Owners empty a small robot vacuum through the top of its dust well, and this part closes that opening; it must stay on when the robot is carried, yet lift off by hand at a few newtons (200,000 a year). From the body's vertical axis, y forward, it seats on a ledge 2.5 mm below the deck, in an opening with a straight front edge at y = 20.35, corners of 38.35 radius, a width of 117.7, flanks of 60.35 radius and a rear wall at radius 74.7; the well's mouth in the ledge is 80 wide, from y = 9 back to radius 67, with 10 mm corners. For holding there are two windows 7.6 wide at x = ±14 under the 1.4 mm deck edge, and two slots 5.7 wide, 18 degrees to each side of straight back, with keeper edges at radius 72.9, 10.5 below the ledge; a finger notch 22.6 wide reaches forward to y = -69.5.

The lid has to locate, hold and seal lightly without a hinge or loose pieces, so I mould it in one piece of ABS. The top is 1.4 mm thick, with a 1.2 mm skirt that stands on the ledge.

Two tongues, 7 mm wide, reach about 2 mm under the deck's front edge. The lid tilts on them and then comes right off. At the rear, two catches hook 0.6 mm behind the keepers. They are about 1.1 mm thick and bend over some 12 mm, so the strain is 1.5 x 1.1 x 0.6 / 12² = 0.7 %, which ABS takes repeatedly. Their ramps lean 30 degrees from upright, so a plain lift releases them, at an estimated 4 N still to be tested.

A rib enters the well's mouth with about 0.3 mm of play all round and makes the leak path longer without a gasket. The rear edge, at radius 72.5, overhangs the notch by 3 mm for a fingertip.

CAD program (CadQuery, mm):

```python
"""Dust lid."""

import math
import cadquery as cq

SIDES = (-1, 1)
WALL = 1.4
BODY_R = 82.5
DECK_R, DECK = 72.5, 51.0
LEDGE = 48.5  # floor of the groove and seat of the lid
FINGER_W = 22.6
FINGER_Y = -69.5
LID_FRONT = 20.0
LID_W = 117.0
LID_CORNER = 38.0
LID_FLANK = 60.0
TONGUE_X, TONGUE_W = 14.0, 7.0
CATCH_R, CATCH_Z, CATCH_W, CATCH_BARB = 72.7, 38.0, 4.8, 0.6
CATCH_ANGLE, CATCH_RAMP = 18, 30  # to each side of the finger notch, and from the upright
KEEPER_R = CATCH_R + 0.2
CATCH_CREST = CATCH_Z - (KEEPER_R + CATCH_BARB - CATCH_R) / math.tan(math.radians(CATCH_RAMP))
MOUTH_W, MOUTH_FRONT, MOUTH_R = 80.0, 9.0, 67.0
DRAFT = math.tan(math.radians(3))


def polar(r, degrees, at=(0, 0)):
    return at[0] + r * math.cos(math.radians(degrees)), at[1] + r * math.sin(math.radians(degrees))


def level(z):
    return cq.Workplane("XY", origin=(0, 0, z))


def lid_plan(z, gap=0.0):
    """The lid's outline before the round of the deck trims it."""
    half, y = LID_W / 2, LID_FRONT - LID_CORNER
    front = (half - LID_CORNER, LID_FRONT + gap)
    corner = polar(LID_CORNER + gap, 45, (half - LID_CORNER, y))
    side = (half + gap, y)
    flank = polar(LID_FLANK + gap, -30, (half - LID_FLANK, y))
    end = polar(LID_FLANK + gap, -60, (half - LID_FLANK, y))

    def opposite(p):
        return -p[0], p[1]

    return (
        level(z)
        .moveTo(*opposite(front))
        .lineTo(*front)
        .threePointArc(corner, side)
        .threePointArc(flank, end)
        .lineTo(end[0], -BODY_R)
        .lineTo(-end[0], -BODY_R)
        .lineTo(*opposite(end))
        .threePointArc(opposite(flank), opposite(side))
        .threePointArc(opposite(corner), opposite(front))
        .close()
    )


def mouth_plan(grow=0.0):
    """The mouth of the well, grown outward."""
    length = BODY_R + MOUTH_FRONT
    return (
        cq.Sketch()
        .push([(0, MOUTH_FRONT + grow - length / 2)])
        .rect(MOUTH_W + 2 * grow, length)
        .reset()
        .circle(MOUTH_R + grow, mode="i")
        .reset()
        .vertices()
        .fillet(10 + grow)
        .reset()
    )


def finger_notch(z, height, grow=0.0):
    """The finger notch, which reaches in under the lid's edge."""
    return (
        cq.Workplane("XY", origin=(0, FINGER_Y + grow - 10, z))
        .rect(FINGER_W + 2 * grow, 20)
        .extrude(height)
    )


def lid_outline(z, height, inset=0.0):
    return (
        lid_plan(z, -inset)
        .extrude(height)
        .intersect(level(z).circle(DECK_R - inset).extrude(height))
    )


def catch_wedge(side):
    """The drafted width of a catch of the lid"""
    foot = CATCH_Z - 5
    top_w = CATCH_W / 2
    foot_w = top_w - (LEDGE - foot) * DRAFT
    return (
        cq.Workplane("XZ", origin=(0, -CATCH_R, 0))
        .polyline([(-top_w, LEDGE), (-foot_w, foot), (foot_w, foot), (top_w, LEDGE)])
        .close()
        .extrude(5, both=True)
        .rotate((0, 0, 0), (0, 0, 1), side * CATCH_ANGLE)
    )


def make_dust_lid():
    under, barb, tip = DECK - WALL, KEEPER_R + CATCH_BARB, CATCH_CREST - 1.7
    lid = lid_outline(LEDGE, DECK - LEDGE).faces(">Z").edges().chamfer(0.25)

    # The skirt goes round the finger notch, and leaves a ledge there to lift the lid by
    depth = under - LEDGE
    lid = lid.cut(lid_outline(LEDGE, depth, 1.2).cut(finger_notch(LEDGE, depth, 1.2)))
    lid = lid.cut(finger_notch(LEDGE, depth))

    # Rib that enters the mouth of the well
    rib = (
        level(under)
        .placeSketch(
            mouth_plan(-0.25),
            mouth_plan(-0.25 - 3 * DRAFT).moved(cq.Location((0, 0, -3))),
        )
        .loft()
        .cut(level(under).placeSketch(mouth_plan(-1.35)).extrude(-3))
    )
    lid = lid.union(rib)

    # Tongues at the front
    for side in SIDES:
        tongue = (
            cq.Workplane("YZ", origin=(side * TONGUE_X, LID_FRONT, LEDGE))
            .polyline([(-1.1, 0), (1.6, -1.15), (2.4, -1.15), (2.4, 0.1), (0.3, 1.0), (-1.1, 1.0)])
            .close()
            .extrude(TONGUE_W / 2, both=True)
        )
        lid = lid.union(tongue)

    # A catch to each side of the notch; their ramps let go at a lift of about 4 N
    for side in SIDES:
        catch = (
            cq.Workplane("XZ")
            .polyline([
                (DECK_R - 1.2, LEDGE),
                (CATCH_R - 1.0, tip),
                (CATCH_R - 0.1, tip),
                (barb, CATCH_CREST - 0.3),
                (barb, CATCH_CREST),
                (CATCH_R, CATCH_Z),
                (DECK_R, LEDGE),
            ])
            .close()
            .revolve(360, (0, 0, 0), (0, 1, 0))
            .intersect(catch_wedge(side))
        )
        lid = lid.union(catch)
    return lid


result = make_dust_lid()
```
